The rear housing of a pipeline crawler needs a removable top that also carries the operator's panel. Positions are in mm: x forward from the hull's rear face, y from the middle, z up from the floor.

- Side walls: outer faces at y ±132. Their flanges lie on a 45° plane, z = x + 108.9.
- Front wall: front face at x 206. Front and side walls end at z 216.4. Rear wall: face at x 0, top edge at z 107.
- Foam on the flanges and on the top edges of front and side walls is squeezed to 1.6. The rear wall's edge has none.
- M4 nuts: four under the flanges at y ±121, 18 and 138 up the slope from x -2, z 112; three in the front wall at y -90, 0 and 90, z 209.
- A cable connector hangs inside by one M4 screw at x 182, y 0.
- Panel fittings, freely placed: three 8 mm lamps, four toggles and a push switch (M6), stop button (M12), key switch (M19), charging socket (M20).
- Used with gloves, in rain, from -40 to +40 °C.
- 20 a year.

The walls already close both sides, so the hood can be one strip, 264 mm wide, with three bends and no welded corners. It is 2 mm 304 sheet, laser-cut and folded. Every panel hole is cut in the flat, so the fittings need no drilling afterwards.

The slope follows the 45° flanges and is the panel itself. At the rear a 12 mm lip hangs to z 99, 8 mm below the top edge of the rear wall, so rain drips off outside the joint. The front lip is 18 mm deep because it takes the three screws 11 mm below the roof.

The toggles stand 38 mm apart, which leaves room for a gloved finger. The buttons need as much: with the push switch 20 mm from a toggle, or the stop button 27 mm, a glove could catch both at once. So the row of toggles begins 100 mm left of the middle, and the push switch sits low, 34 mm up the slope; each button is 39 mm from the nearest toggle. Bush holes are 0.2 to 0.3 mm over size. The M4 holes are 4.5 mm, to take up what the folds stray. They can't help a hood that comes out short: the housing is 206 mm long, and lips 206 mm apart inside would leave no play. So they are 207 mm apart, and the rear lip stands 1 mm clear of its wall. Its outer corner is at x -3, z 111, which keeps the slope in its plane.

CAD program (CadQuery, mm):

```python
"""Hood."""

from math import cos, radians, sin, tan
import cadquery as cq

SHEET, BEND = 2, 2  # stainless sheet and its inside bend radius
HULL_HALF = 132
KNEE_Z, ROOF_Z, PANEL_ANGLE = 112, 220, 45
HOOD_L, HOOD_LIP, HOOD_FRONT_LIP = 208, 12, 18
LIP_PLAY = 1  # between the rear lip and its wall, for a hood that is folded short
SCREW_Y = 121
HOOD_SCREWS = [(side * SCREW_Y, s) for side in (1, -1) for s in (18, 138)]
LIP_SCREWS, LIP_SCREW_Z = (-90, 0, 90), 209
LAMPS = [(-102, 103), (-52, 103), (18, 103)]
TOGGLES = [(-100 + 38 * k, 72) for k in range(4)]  # a gloved finger needs 38 between them, and to each button
START_BUTTON, STOP_BUTTON, MAIN_SWITCH, CHARGE_SOCKET = (-14, 34), (52, 80), (100, 74), (92, 38)
ROOF_SCREW_X = 182
CLEAR = {3: 3.4, 4: 4.5, 5: 5.5, 6: 6.6, 8: 9, 10: 11, 12: 13.5}

OFF_SLOPE = (-sin(radians(PANEL_ANGLE)), 0, cos(radians(PANEL_ANGLE)))
PANEL = cq.Plane(origin=(-SHEET, 0, KNEE_Z), xDir=(0, -1, 0), normal=OFF_SLOPE)


def along(points):
    """A filter for the edges across the hood that pass through these (x, z)."""
    return lambda e: any((e.Center() - cq.Vector(x, 0, z)).Length < 0.01 for x, z in points)


slope = tan(radians(PANEL_ANGLE))
crest = -SHEET + (ROOF_Z - KNEE_Z) / slope
knee_x, knee_z = -SHEET - LIP_PLAY, KNEE_Z - LIP_PLAY * slope  # the rear lip's outer corner, still in the slope's plane
crest_miter = SHEET * tan(radians(PANEL_ANGLE) / 2)
knee_miter = SHEET * tan(radians(90 - PANEL_ANGLE) / 2)

outer = [
    (HOOD_L, ROOF_Z - HOOD_FRONT_LIP),
    (HOOD_L, ROOF_Z),
    (crest, ROOF_Z),
    (knee_x, knee_z),
    (knee_x, knee_z - HOOD_LIP),
]
inner = [
    (HOOD_L - SHEET, ROOF_Z - HOOD_FRONT_LIP),
    (HOOD_L - SHEET, ROOF_Z - SHEET),
    (crest + crest_miter, ROOF_Z - SHEET),
    (knee_x + SHEET, knee_z - knee_miter),
    (knee_x + SHEET, knee_z - HOOD_LIP),
]

hood = cq.Workplane("XZ").polyline(outer + inner[::-1]).close().extrude(HULL_HALF, both=True)
hood = hood.edges("|Y").filter(along(inner[1:-1])).fillet(BEND)
hood = hood.edges("|Y").filter(along(outer[1:-1])).fillet(BEND + SHEET)

holes = {CLEAR[4]: [(-y, s) for y, s in HOOD_SCREWS], 8.2: LAMPS, 6.2: TOGGLES + [START_BUTTON], 12.3: [STOP_BUTTON], 19.3: [MAIN_SWITCH], 20.3: [CHARGE_SOCKET]}
for d, points in holes.items():
    hood = hood.copyWorkplane(cq.Workplane(PANEL)).pushPoints(points).hole(d, SHEET)

hood = (
    hood.copyWorkplane(cq.Workplane("YZ", origin=(HOOD_L, 0, 0)))
    .pushPoints([(y, LIP_SCREW_Z) for y in LIP_SCREWS])
    .hole(CLEAR[4], SHEET)
    .copyWorkplane(cq.Workplane("XY", origin=(0, 0, ROOF_Z)))
    .pushPoints([(ROOF_SCREW_X, 0)])
    .hole(CLEAR[4], SHEET)
)

result = hood
```
